The rotor needs a ring at each end of its magnet core, to close the thin sleeve round the magnets and to give the balancing machine somewhere to add putty. Each ring sits directly against the core and against the ends of the magnets, so it must not carry their field.

From the axis: the shaft seat is 17.030 to 17.042 mm, and the ring must stay tight on it when the rotor is 70 K warmer than at assembly. The sleeve's bore is 31.6 mm, and it is bonded to the ring. There are 3 mm between the core and the shaft's collar. The core's end sheet has four pegs, Ø1.2 and 0.25 mm high, on a 22 mm circle, 90° apart. Speed is up to 6,000 rpm. Two per motor makes 120,000 a year.

Bronze doesn't carry the magnets' field, and at 120,000 a year a flat ring with straight holes suits pressing and sintering. Core rods form the bore and all eight holes in one stroke.

The bore is reamed to 17.0 mm, 0.03 mm under the smallest seat. Bronze grows more than steel, but over 70 K this takes only about 17 × 6.5 × 10⁻⁶ × 70 = 0.008 mm of the grip.

The ring fills the 3 mm between core and collar. Its outside is 31.4 mm, which leaves 0.1 mm all round for the sleeve's glue.

Eight Ø3 holes on a 23.2 mm circle take the putty, and a correction that falls between two holes is split over both. Four of them also swallow the end sheet's pegs, and the ring lies flat on the core. Each hole keeps 1.6 mm of metal to the bore and 2.6 mm to the outside.

The part in CadQuery (millimetres):

```python
"""Balance ring. Closes the sleeve; its holes take the last sheet's pegs and the balancing putty."""

import cadquery as cq

CORE_SEAT_D = 17
POLES = 8
SLEEVE_D, SLEEVE_T = 32, 0.2
GLUE_GAP = 0.2  # on the diameter, between ring and sleeve
BALANCE_T, BALANCE_HOLE, BALANCE_CIRCLE = 3, 3, 23.2
BALANCE_D = SLEEVE_D - 2 * SLEEVE_T - GLUE_GAP

ring = (
    cq.Workplane("XY")
    .circle(BALANCE_D / 2)
    .circle(CORE_SEAT_D / 2)
    .polarArray(BALANCE_CIRCLE / 2, 0, 360, POLES)
    .circle(BALANCE_HOLE / 2)
    .extrude(BALANCE_T)
)

result = ring
```
